The part closes the rear of a channel in which a trailer stand's locking pin slides, and stops the pin at the end of its stroke.

- Measured rearward from the column's axis, the pin's tail must stop at 364 mm.
- The tail is 56.5 mm wide and 20 mm high, with 5 mm corner radii. It slides on the channel's floor.
- The channel's side walls are 4 mm thick, with inner faces 58 mm apart. They end at 340 mm and are 36 mm high there.
- The floor plate, 4 mm thick, lies between the walls at their lower edge and is cut to fit this part.
- Stop force: 100 N of hand force on the lever gives at most 80 N at the pin.
- People work close behind it, so it should have no sharp corners.
- 600 a year, outdoors.

I fold the end and both corners from one 4 mm S235 strip. A flat end plate would need a weld in each corner, just where the pin's tail arrives; the fold moves the joints forward to the straight side walls.

The U is 58 mm wide inside, in line with the walls. Its legs run 28 mm forward from the outer face at 368 mm and meet the walls at 340 mm. The inner face is then at 364 mm, where the pin must stop.

Both bends have a 5 mm inside radius, the same as the corners of the tail, so the tail lands flat on the wall. Outside, they give the rounded corners asked for. The height of 36 mm carries on the top edge of the walls.

It is laser-cut, bent on the press brake, tumbled and welded in.

The part in FreeCAD (millimetres):

```python
"""Guide end, upright as fitted, with +y rearward.

The origin is the middle of the outer face's lower edge, 368 mm behind the column's axis.
"""

import FreeCAD as App
import Part
from FreeCAD import Vector

THIN = 4
WINDOW_W = 58
BEND_R = 5  # inside radius of both bends
GUIDE_END_H = 36
GUIDE_LEG = 28


def rounded_block(width, depth, radius):
    """Block from the legs' free ends rearward, with its two rear upright edges rounded."""
    block = Part.makeBox(width, depth, GUIDE_END_H, Vector(-width / 2, -GUIDE_LEG, 0))
    rear = depth - GUIDE_LEG
    edges = [
        e
        for e in block.Edges
        if abs(e.CenterOfMass.y - rear) < 1e-6
        and abs(e.CenterOfMass.z - GUIDE_END_H / 2) < 1e-6
    ]
    return block.makeFillet(radius, edges)


half = WINDOW_W / 2 + THIN
inside = rounded_block(WINDOW_W, GUIDE_LEG - THIN, BEND_R)
end = rounded_block(2 * half, GUIDE_LEG, BEND_R + THIN).cut(inside)

result = end
Part.show(result)
```
